Design the outer body of a propeller blade for a large spray drone. The rotor has two blades, is 1,575 mm across and turns anticlockwise seen from above. Each blade swings on its own upright pivot, 57 mm from the shaft.

- Pivot: a bush 14 mm outside and 18 mm long, between two 30 mm washers that lie 18 mm apart.
- Two 11 mm posts stand 33 mm from the pivot toward the shaft and 15 mm to either side. The blade must swing 110° each way before touching them.
- A separate core lies inside: 6 mm thick and 34 mm wide at the root, then a third of the blade's thickness, out to 650 mm from the pivot.
- Speed: 1,750 rpm in hover, 2,300 at most.
- Lift: about 110 N a blade in hover, 190 at most.
- Rain, sun and farm chemicals.
- 160,000 a year.

Centrifugal pull and lift size the root. A blade of about 0.43 kg with its centre 0.32 m from the shaft pulls 0.43 x 241² x 0.32 = 8.0 kN at top speed. The root is 40 x 18 mm, so beside the bush it sees 8,000 / (26 x 18) = 17 MPa from the pull. The lift of 190 N acts about 0.5 m from the pivot and bends the root with 95 N m. The blade's mass lies about 6 mm above the root's middle, so the pull takes back 8,000 x 0.006 = 48 N m. The other 47 N m, on 26 x 18² / 6 = 1,404 mm³, add 33 MPa. That makes about 50 MPa at most, and less as the blade flexes upward; moist nylon with 30% glass breaks at about 110 MPa. A wider root would meet the posts sooner and fold less.

Glass-filled nylon, injection-moulded over the core, suits the shape and the number. Moulded in one go, 18 mm of nylon would shrink into voids; round the core the walls are about 6 mm.

The root runs without a step into the aerofoil. The chord is 104 mm at 155 mm from the pivot, 12.5 mm thick and pitched 14°, and falls to 38 mm, 2.2 mm and 5° at the tip. Over most of the length the section is thickest at 17% of the chord. That brings mass and stiffness forward to the lift, so the blade holds its pitch. The trailing edge ends in a 1 mm land that the mould can fill.

CAD program (CadQuery, mm):

```python
"""Blade CCW."""

from math import cos, radians, sin, sqrt, tan
import cadquery as cq

ROTOR_D = 1575
BLADE_PIVOT = 57
BLADE_ROOT_T = 18
BLADE_ROOT_W = 40
BLADE_ROOT_L = 27
BLADE_DRAFT = 1.5
BLADE_LAND = 1
BLADE_BORE = 13.92
BLADE_ROWS = [  # from the pivot: station, leading edge, chord, thickness, its place as a share of the chord, pitch, rise
    (48, 20, 45, 16.5, 0.33, 2, 0), (72, 23, 58, 15, 0.28, 6, 0), (110, 31, 85, 13.5, 0.2, 11, 1), (155, 37, 104, 12.5, 0.17, 14, 2),
    (220, 37, 103, 12, 0.17, 13, 3), (320, 34, 93, 10.5, 0.17, 10.5, 4), (440, 29, 79, 8.8, 0.17, 8, 5), (560, 24, 66, 6.8, 0.17, 6.5, 6),
    (650, 20, 57, 5, 0.17, 5.5, 7), (700, 16, 50, 3.6, 0.17, 5, 7), (ROTOR_D / 2 - BLADE_PIVOT, 6, 38, 2.2, 0.2, 5, 7)]
CORE_ROOT, CORE_SHARES, CORE_BACK, CORE_ROWS = [(-17, 7, 6), (-12.5, 14, 6), (-5, 17, 6), (BLADE_ROOT_L, 17, 6), (37, 16.5, 6)], (0.2, 0.8, 1.8, 3), 0.8, 9


def aerofoil(row, hand, u, side):
    """A point at the share u of the chord, on the upper (1) or lower (-1) face or the camber line (0)."""
    x, lead, chord, thick, crest, pitch, rise = row
    half = ((thick - BLADE_LAND * crest) * sqrt(u / crest) * ((1 - u) / (1 - crest)) ** ((1 - crest) / crest / 2) + BLADE_LAND * u) / 2
    v, w = lead - u * chord, 0.14 * chord * min(pitch / 6, 1) * u * (1 - u) + side * half
    return cq.Vector(x, hand * v * cos(radians(pitch)), rise + v * sin(radians(pitch)) + w)


def blade_root_section(hand):
    """The end of the root, with as many edges as an aerofoil, so that one runs into the other without a step."""
    w, h, lean = BLADE_ROOT_W / 2, BLADE_ROOT_T / 2, tan(radians(BLADE_DRAFT))
    upper = [(BLADE_LAND / 2 * lean - w, BLADE_LAND / 2)] + [((w - h * lean) * k / 3, h) for k in (-3, -1, 1, 3)]
    outline = upper + [(w, 0)] + [(y, -z) for y, z in upper[::-1]]
    return cq.Wire.makePolygon([cq.Vector(BLADE_ROOT_L, hand * y, z) for y, z in outline], close=True)


def whole_blade(hand):
    stations, strips = [(k / 8) ** 2 for k in range(1, 9)], (0, 1, 2, 3, 5, 8, 11, 13, 14, 15, 16)
    sections, r = [blade_root_section(hand)], BLADE_ROOT_W / 2
    for row in BLADE_ROWS:
        points = [aerofoil(row, hand, u, 1) for u in stations[::-1]] + [aerofoil(row, hand, u, -1) for u in [0] + stations]
        skin = cq.Edge.makeSpline(points, parameters=[float(k) for k in range(len(points))])
        edges = [skin.trim(a, b) for a, b in zip(strips, strips[1:])]
        sections.append(cq.Wire.assembleEdges(edges + [cq.Edge.makeLine(points[-1], points[0])]))

    outline = cq.Sketch().rect(3 * r, 2 * r).vertices("<X").fillet(r - 3)
    beyond = cq.Workplane("XY").box(4 * r, 4 * r, 4 * r, centered=(False, True, True)).translate((BLADE_ROOT_L, 0, 0))
    return (
        cq.Workplane("XY", origin=(r / 2, 0, 0))
        .placeSketch(outline)
        .extrude(BLADE_ROOT_T / 2, taper=BLADE_DRAFT)
        .mirror("XY", union=True)
        .cut(beyond)
        .union(cq.Workplane(obj=cq.Solid.makeLoft(sections)))
        .cut(cq.Workplane("XY").cylinder(BLADE_ROOT_T, BLADE_BORE / 2))
    )


def make_blade_core(hand):
    """The first shot: the middle third of the thick part, so that each shot has walls of about 6 mm at most."""
    root = [(-1, 0.9), (-0.9, 1), (0.9, 1), (1, 0.9)]
    root += [(y, -z) for y, z in root[::-1]]
    sections = [[cq.Vector(x, hand * y * w, z * t / 2) for y, z in root] for x, w, t in CORE_ROOT]
    for row in BLADE_ROWS[:CORE_ROWS]:
        shares = [min(k * row[4], CORE_BACK) for k in CORE_SHARES]
        sections.append([aerofoil(row, hand, u, side / 3) for side in (1, -1) for u in shares[::-side]])
    wires = [cq.Wire.makePolygon(points, close=True) for points in sections]
    return cq.Workplane(obj=cq.Solid.makeLoft(wires, True))


hand = 1

result = whole_blade(hand).cut(make_blade_core(hand))
```
